- One sits at each end of a servo motor's rotor core. It closes the core's end, supports the end of the band wound over the magnets, and offers metal to remove when the rotor is balanced.
- 20,000 a year, two per rotor.
- Shaft seat: 32 in diameter.
- Magnets: outer radius 35.8, poles alternating round the core. The ring must not carry flux between them.
- Outside: fixed parts from radius 37.
- Along the shaft: at the rear, a fixed bearing hub stands 5.5 from the core. At the front, a shaft collar 37 across stops the ring; its place can follow the ring's thickness.
- Turns at up to 3,000 rpm.

A steel ring would short the magnets' ends, so it has to be non-magnetic. Brass is that, and is heavy: a 5 mm hole drilled 2.5 deep at full width, with the drill's point beyond, removes 0.5 g, where aluminium would give up a third of it. It also turns fast, from thick-walled tube, which wastes little in the middle.

The outside is 71.6, level with the magnets, so the band runs onto the ring without a step. That leaves 1.2 to the fixed parts, for the band's thickness and the running gap.

At 4.5 thick the ring stays 1 mm clear of the rear hub and still has depth for drilling: the point of a 118 degree drill adds 1.5 to that hole and ends 0.5 short of the core. The bore is 32.04, which leaves 0.02 all round for adhesive on the shaft. A 0.5 chamfer at one end of the bore helps it on.

The part in FreeCAD (millimetres):

```python
"""Balance ring."""

import FreeCAD as App
import Part
from FreeCAD import Vector

LEAD_IN = 0.5
POLE_FLAT = 31.5
MAGNET_T = 4.3
MAGNET_R = POLE_FLAT + MAGNET_T
BALANCE_T = 4.5
BALANCE_BORE = 32.04
BALANCE_EDGE = 0.3


def half_section(points):
    """A closed contour of (radius, z), to be revolved about Z."""
    corners = [Vector(x, 0, z) for x, z in points]
    return Part.Face(Part.makePolygon(corners + corners[:1]))


r, bore, edge = MAGNET_R, BALANCE_BORE / 2, BALANCE_EDGE
section = half_section([(bore, 0), (r, 0), (r, BALANCE_T - edge), (r - edge, BALANCE_T), (bore + LEAD_IN, BALANCE_T), (bore, BALANCE_T - LEAD_IN)])

result = section.revolve(Vector(0, 0, 0), Vector(0, 0, 1), 360)
Part.show(result)
```
